We need the little finger's first link for a cable-worked artificial hand. Datum: the knuckle pin, x to the tip, z to the palm side.

The knuckle is a fork with a 10.6 mm gap, a fixed 3 mm dowel, a wall at x = −7 and a flat top at z = 7. The link stops on the wall when straight and on the top at 90°. At x = 32.5 it holds a 3 mm dowel for the next link: tongue 9.4 wide, nose radius 6, shoulders 4.5 from the pin, also 0 to 90°.

A cord crosses both joints on the palm side and dips between them under two 6.4 mm rollers on 2 mm pins, at (10.5, 0.5) and (22.9, −1), 6.8 and 6.1 long. The knuckle's sheave and spring are 6.8 long and 13.8 across; spring legs bear at z = −6.3. A 2 mm rubber sleeve covers the link, and the next finger is 22 mm away. Knocks reach 100 N at the outer pin. Sweat and rain; ten a year.

The link has to be a hinge at both ends and a trough between them. I turn it from 16 mm 7075 bar, which leaves 2 mm between sleeved fingers, then mill, ream and anodise it.

The knuckle end is a 10.4 mm tongue with a 7 mm slot for sheave and spring. That leaves two 1.7 mm cheeks on a round neck of 14.6 mm. A 100 N knock gives 3250 N mm at the pin; over about 70 mm³ that is 46 MPa, far below what 7075 bears. A heel at x = −7 meets the wall when straight, while the nose above it is cut back 0.3 mm so that it turns freely. Shoulders at x = 7 land on the fork's top at 90°.

The outer fork is 15 mm over its flats with a 9.6 mm gap, so its cheeks are 2.7 mm thick at the pin. Its end and top, both 4.5 mm from the pin, are the next link's stops. The cord's channel is 6.3 mm wide, opening to 7 mm at the first roller, and its floor at z = −6.3 carries the spring legs. An 8 mm cross hole saves weight under the sleeve.

CAD program (CadQuery, mm):

```python
"""Short link."""

from math import sin, tan
import cadquery as cq

PRESS, RUN = -0.02, 0.03  # reamer sizes under and over a dowel
SIDE_PLAY = 0.1


class BASE:
    pin, tongue, slot = 3, 10.4, 7
    nose, shoulder, coil = 7, 7, 6.3
    after = (10.5, 0.5)


class MIDDLE:
    pin, tongue, slot = 3, 9.4, 6.3
    nose, shoulder = 6, 4.5
    before = (-9.6, -1)


GUIDE_D = 2
ROLLER_RIM = 3.2
CUTTER_R = 2.1  # inside corners of slots and forks
RAMP_R, CHEEK_R, HEEL_R = 3.2, 6, 2
FLAT_L, BASE_RAMP, SLOT_BEYOND = 6.5, 2, 1.4
NOSE_BEVEL = 0.4  # it leads each fork on
NOSE_RELIEF, HEEL_Z = 0.3, (-0.6, -2.5)  # the base joint's nose runs clear of its seat, and rises to the heel


class SHORT:
    d, length = 16, 32.5
    near, far = BASE, MIDDLE
    flats, root = 15, 10
    lightening = (8, [16.7])  # size and places of holes under the sleeve


NECK_D, NECK_CONE = 14.6, 2
FAR = 60  # a cut that goes right through


def dowel_hole(pin):
    """The reamed hole that holds an m6 dowel. The rollers' 2 mm pins are a push fit in a 2.00 hole, shut in by the sleeve."""
    return max(pin + PRESS, 2)


def blend(before, corner, after):
    """Start, middle and end of the arc that rounds a corner."""
    here, r = cq.Vector(corner[:2]), corner[2]
    u, v = (cq.Vector(before[:2]) - here).normalized(), (cq.Vector(after[:2]) - here).normalized()
    half = u.getAngle(v) / 2
    return here + u * (r / tan(half)), here + (u + v).normalized() * (r / sin(half) - r), here + v * (r / tan(half))


def sketch(corners, plane="XY"):
    """A closed outline; a corner's third number is its radius."""
    ends = [blend(corners[i - 1], c, corners[(i + 1) % len(corners)]) if c[2:] else (cq.Vector(c[:2]),) for i, c in enumerate(corners)]
    last = ends[-1][-1]
    outline = cq.Workplane(plane).moveTo(last.x, last.y)
    for here in ends:
        if (here[0] - last).Length > 1e-5:
            outline = outline.lineTo(here[0].x, here[0].y)
        if len(here) == 3:
            outline = outline.threePointArc(here[1], here[2])
        last = here[-1]
    return outline.close()


def slot(x0, x1, width, bottom=-FAR):
    """A milled slot, open at the top."""
    return (
        cq.Workplane("XY", origin=((x0 + x1) / 2, 0, bottom))
        .rect(x1 - x0, width)
        .extrude(2 * FAR)
        .edges("|Z")
        .fillet(CUTTER_R)
    )


def far_guide(link):
    return link.length + link.far.before[0], link.far.before[1]


def slot_end(hinge):
    return hinge.shoulder + SLOT_BEYOND


def fork_end(hinge):
    return hinge.nose + CUTTER_R + 0.2


def tendon_grooves(link):
    """At each end the groove is as wide as that joint's slot, so that its walls keep the roller in line with the sheave."""
    near, far = link.near, link.far
    return [
        slot(-FAR, link.length + FAR, far.slot, -near.coil),
        slot(-near.nose - CUTTER_R, near.after[0] + ROLLER_RIM + CUTTER_R, near.slot, -near.coil),
    ]


def nose_outline(hinge, d):
    """A tongue seen along its pin. The base joint's has a heel, which meets its seat when the finger is straight."""
    n, r = hinge.nose, hinge.nose - NOSE_RELIEF
    return [(hinge.shoulder, d), (hinge.shoulder - BASE_RAMP, r, RAMP_R), (-r, r, r), (-r, HEEL_Z[0], RAMP_R), (-n, HEEL_Z[1]),
            (-n, -n, HEEL_R), (hinge.shoulder - BASE_RAMP, -n, RAMP_R), (hinge.shoulder, -d)]


def cheek_outline(link):
    """A fork seen along its pin: the next link's shoulder stops on its end when open, and on its top when bent."""
    s, out = link.far.shoulder, link.d / 2 + 1
    corners = [(s, -out), (s, s, CHEEK_R), (-link.root, s, RAMP_R), (-link.root - out + s, out)]
    return [(link.length + c[0], *c[1:]) for c in corners]


def tongue_side(hinge, way):
    """What is cut from beside a tongue: its flat, and a lead-in for the fork."""
    x, y = -hinge.nose, hinge.tongue / 2
    return [(u, way * v) for u, v in ((hinge.shoulder, FAR), (hinge.shoulder, y), (x + NOSE_BEVEL, y), (x - 1, y - NOSE_BEVEL - 1), (x - 1, FAR))]


link = SHORT

near, far, length = link.near, link.far, link.length

# The turned blank, with its neck
part = (
    cq.Workplane("XZ")
    .polyline([
        (-near.nose, 0),
        (-near.nose, NECK_D / 2),
        (near.shoulder, NECK_D / 2),
        (near.shoulder + NECK_CONE, link.d / 2),
        (length + FAR, link.d / 2),
        (length + FAR, 0),
    ])
    .close()
    .revolve(360, (0, 0, 0), (1, 0, 0))
)
part = part.intersect(sketch(nose_outline(near, link.d) + cheek_outline(link), "XZ").extrude(FAR, both=True))

# Flats beside the tongue and the fork
for way in (1, -1):
    part = part.cut(cq.Workplane("XY").polyline(tongue_side(near, way)).close().extrude(FAR, both=True))
flat_y = (link.flats + FAR) / 2
part = part.cut(
    cq.Workplane("XY")
    .pushPoints([(length - FLAT_L + FAR / 2, flat_y), (length - FLAT_L + FAR / 2, -flat_y)])
    .rect(FAR, FAR)
    .extrude(FAR, both=True)
)

# Slot, fork and tendon grooves
gap = far.tongue / 2 + SIDE_PLAY
part = part.cut(slot(-FAR, slot_end(near), near.slot))
part = part.cut(slot(length - fork_end(far), length + FAR, 2 * gap))
for groove in tendon_grooves(link):
    part = part.cut(groove)

# Cross holes
holes = (
    cq.Workplane("XZ")
    .circle((near.pin + RUN) / 2)
    .pushPoints([near.after, far_guide(link)])
    .circle(dowel_hole(GUIDE_D) / 2)
    .pushPoints([(length, 0)])
    .circle(dowel_hole(far.pin) / 2)
    .pushPoints([(x, 0) for x in link.lightening[1]])
    .circle(link.lightening[0] / 2)
    .extrude(FAR, both=True)
)

result = part.cut(holes)
```
